For the pivots of a lifter's counterweight linkage we need a pin that joins a flat link to a box tube. 160 a year, four per lifter.

Measure from the tube's outer face inward. The tube is 60 wide with 5 mm walls. Its outer wall has a 16 mm reamed hole and its inner wall a 20 mm one. The link lies beyond the inner wall, from 62 to 77, with a 20 mm plain bush whose flange, 1.5 mm thick, faces the tube. It needs about 0.5 mm of end play on each side.

The pin must stay still in the tube while the link turns on it, slowly and through about 80°. The worst load is 8.8 kN at the middle of the link, square to the pin. Assembly is from the link's side, with hand tools, and the outer face is open for a washer and a screw. Rain reaches the joint.

The link overhangs the tube, so the pin works as a short cantilever. Its load acts 9.5 mm from the wall: 84 N m, or 107 MPa in a 20 mm pin. 42CrMo4 carries that with ample margin. The bush sees 8,800 / (20 x 15) = 29 MPa.

I turn it from bar, 19.96 across to run in the bush. The far end steps down to 15.96 for 4.5 mm, just short of the 5 mm wall. A screw in the end's M10 thread, 20 deep, then pulls a washer against the wall and clamps it against the step, so the pin cannot turn.

At the link the pin has a head 32 across and 6 high. The body is 77 long, which leaves 0.5 mm between the link and the head. Two flats, 27 apart, are milled on the head for a spanner while the screw is tightened. Bare 42CrMo4 would rust in the rain and wear the bush, so the pin is zinc plated; 19.96 and 15.96 are its sizes over the zinc.

The model, in FreeCAD:

```python
"""Knee pin. Its z runs from the stepped end, 0.5 inside the tube's outer face, toward the head."""

import FreeCAD as App
import Part
from FreeCAD import Vector

UPRIGHT_X = 205
UPRIGHT_W = 76
BAR_OUT = UPRIGHT_X + UPRIGHT_W / 2
PIVOT = 20
PIVOT_FIT = 0.04
BUSH_FLANGE = 1.5
END_PLAY = 0.5
PIN_HEAD, PIN_FLATS, PIN_STEP = (32, 6), 27, 16  # link and knee pins: the stepped end is clamped in the far wall of its tube
LINK_T = 15
LINK_X = BAR_OUT + END_PLAY + BUSH_FLANGE
BOOM_X = LINK_X + LINK_T + BUSH_FLANGE + END_PLAY
BOOM_W = 60
BOOM_OUT, BOOM_WALL = BOOM_X + BOOM_W, 5
PIN_DRAW = 0.5  # a stepped pin ends this far short of the tube's face, so that its washer clamps the wall
PIN_LENGTHS = {"Knee pin": BOOM_OUT - LINK_X + END_PLAY - PIN_DRAW}
PIN_STEPS = {"Knee pin": BOOM_WALL - PIN_DRAW}
PITCH = {10: 1.5}
SIDES = (-1, 1)


def tap_drill(d, depth):
    """Diameter and depth of the hole that a tap follows."""
    pitch = PITCH[d]
    return round(d - pitch + 0.001, 1), depth + 3 * pitch


def turned(profile):
    """A round piece from its (radius, z) outline."""
    points = [Vector(r, 0, z) for r, z in profile]
    face = Part.Face(Part.makePolygon(points + points[:1]))
    return face.revolve(Vector(0, 0, 0), Vector(0, 0, 1), 360)


PIN_THREAD = (10, 20)  # diameter and depth


def pivot_pin_profile(name):
    r, end, length, high = (PIVOT - PIVOT_FIT) / 2, (PIN_STEP - PIVOT_FIT) / 2, PIN_LENGTHS[name], PIN_HEAD[1]
    head, tip = PIN_HEAD[0] / 2, [(end - 0.5, 0), (end, 0.5), (end, PIN_STEPS[name]), (r - 0.5, PIN_STEPS[name]), (r, PIN_STEPS[name] + 0.5)]
    return [(0, 0), *tip, (r, length), (head, length), (head, length + high - 1), (head - 1, length + high), (0, length + high)]


name = "Knee pin"

part = turned(pivot_pin_profile(name))
for d, depth in (PIN_THREAD, tap_drill(*PIN_THREAD)):
    part = part.cut(Part.makeCylinder(d / 2, depth))

for s in SIDES:
    x = s * (PIN_FLATS + PIN_HEAD[0]) / 2
    corner = Vector(x - PIN_HEAD[0] / 2, -PIN_HEAD[0] / 2, PIN_LENGTHS[name])
    part = part.cut(Part.makeBox(PIN_HEAD[0], PIN_HEAD[0], PIN_HEAD[1], corner))  # flats for a spanner

result = part.removeSplitter()
Part.show(result)
```
